- Joins a garden hose's swivel nut to a pump's inlet body and lets the nut turn freely.
- Datum: the inlet body's face. Behind it is a port with an 18.5 mm mouth, 3 mm deep, then M18 x 1.5 down to 12.5 mm.
- Swivel nut: its inner collar has a 21.2 mm bore and is 2.9 mm thick. Ahead of the collar the nut's bore is 24.75 mm. The nut should slide back several millimetres while the hose is offered up.
- A rubber hose washer, 18 x 25 x 3 mm, seals against the nipple's front face, 12.5 mm from the datum.
- No spanner can reach it from outside once the nut is on.
- 15.5 L/min of water at up to 6 bar and 50 °C.
- Yearly need: 5,000.

The nut has to be on the nipple before the nipple goes into the body, so the nipple must be tightened from inside. The water passage is therefore a hexagon, 10 mm across flats, right through: a 10 mm key drives it. Its 87 mm² passes the flow at 3 m/s.

I turn it from C360 brass bar and broach the hexagon. The M18 x 1.5 thread is 7 mm long, and the 21 mm barrel's shoulder seats on the inlet body. Between them a 15.3 mm neck holds a 15 x 2 mm O-ring, squeezed 20 % in the port's mouth. About 1.9 mm of brass is left there outside the hexagon's corners.

The 21 mm barrel is 10 mm long, so the nut's collar has 7 mm of free travel. A 24 mm flange, 2.5 mm thick, stops the collar and gives the hose washer its face.

The part in OpenSCAD (millimetres):

```openscad
// Inlet nipple.

$fn = 96;

INLET_THREAD = [18, 1.5];
NIPPLE_FLANGE = [10, 12.5];
NIPPLE_KEY = 10;

eps = 0.01;

module nipple() {
    thread_r = INLET_THREAD[0] / 2;

    difference() {
        rotate_extrude()
            polygon([
                [0, -10],
                [thread_r - 1, -10],
                [thread_r, -9],
                [thread_r, -3],
                [15.3 / 2, -3],
                [15.3 / 2, 0],
                [21 / 2, 0],
                [21 / 2, NIPPLE_FLANGE[0]],
                [24 / 2, NIPPLE_FLANGE[0]],
                [24 / 2, NIPPLE_FLANGE[1]],
                [0, NIPPLE_FLANGE[1]]
            ]);

        translate([0, 0, -10 - eps])
            cylinder(d = NIPPLE_KEY / cos(30), h = 10 + NIPPLE_FLANGE[1] + 2 * eps, $fn = 6);
    }
}

nipple();
```
